Piezo stacks vary in length, and in this microscope scanner each micrometre of error behind them shifts the lens by about 11 µm, so every one of the 300 units a year needs a spacer matched to it, nominally 0.5 mm thick. It sits between two flat steel faces, 23.6 mm wide and 9.4 mm high, under 3.2 kN, and must slide in sideways while two jacking screws hold the faces apart. The screws come through M4 holes in one face. Their Ø2.5 tips cross the gap 2.5 mm either side of the middle of the width, 4.9 mm above the lower edge, and stay there afterwards without carrying load.

Because the screw tips are already in the gap, the shim has to be a fork. Its slot is 2.8 mm wide, open at one end, and passes both Ø2.5 tips. The round end of the slot stops 0.15 mm past the farther tip, which also tells the fitter that the shim is home.

It is as wide as the faces, 23.6 mm, and 8.6 mm high. After the slot and what the M4 holes take beside it, about 153 mm² still bears, so the pressure is only 3,200 / 153 = 21 MPa.

Hard 301 strip keeps its thickness under that load. The outline is laser cut from thicker strip, then ground and lapped until the lens stands at the right height. Starting thick leaves room to suit short and long stacks, and a plain flat plate is easy to lap parallel.

The part in CadQuery (millimetres):

```python
"""Shim. A fork, which slides in sideways, open end first, until the end of its slot is at the jacking screws.

Drawn lying flat: x is its width, y its height, z its thickness. The origin is midway between the screws,
4.9 mm above the lower edge of the faces.
"""

import cadquery as cq

FRONT = 22
BACK = 46.2
RELIEF = 0.3
SET_PITCH = 5
SHIM_W, SHIM_T, SHIM_SLOT = 8.6, 0.5, 2.8
SHIM_SLOT_END = (SET_PITCH + SHIM_SLOT) / 2
CORE_W = BACK - FRONT - 2 * RELIEF

slot = (
    cq.Workplane("XY")
    .center(SHIM_SLOT_END - CORE_W / 2, 0)
    .slot2D(CORE_W, SHIM_SLOT)
    .extrude(SHIM_T)
)

result = cq.Workplane("XY").rect(CORE_W, SHIM_W).extrude(SHIM_T).cut(slot)
```
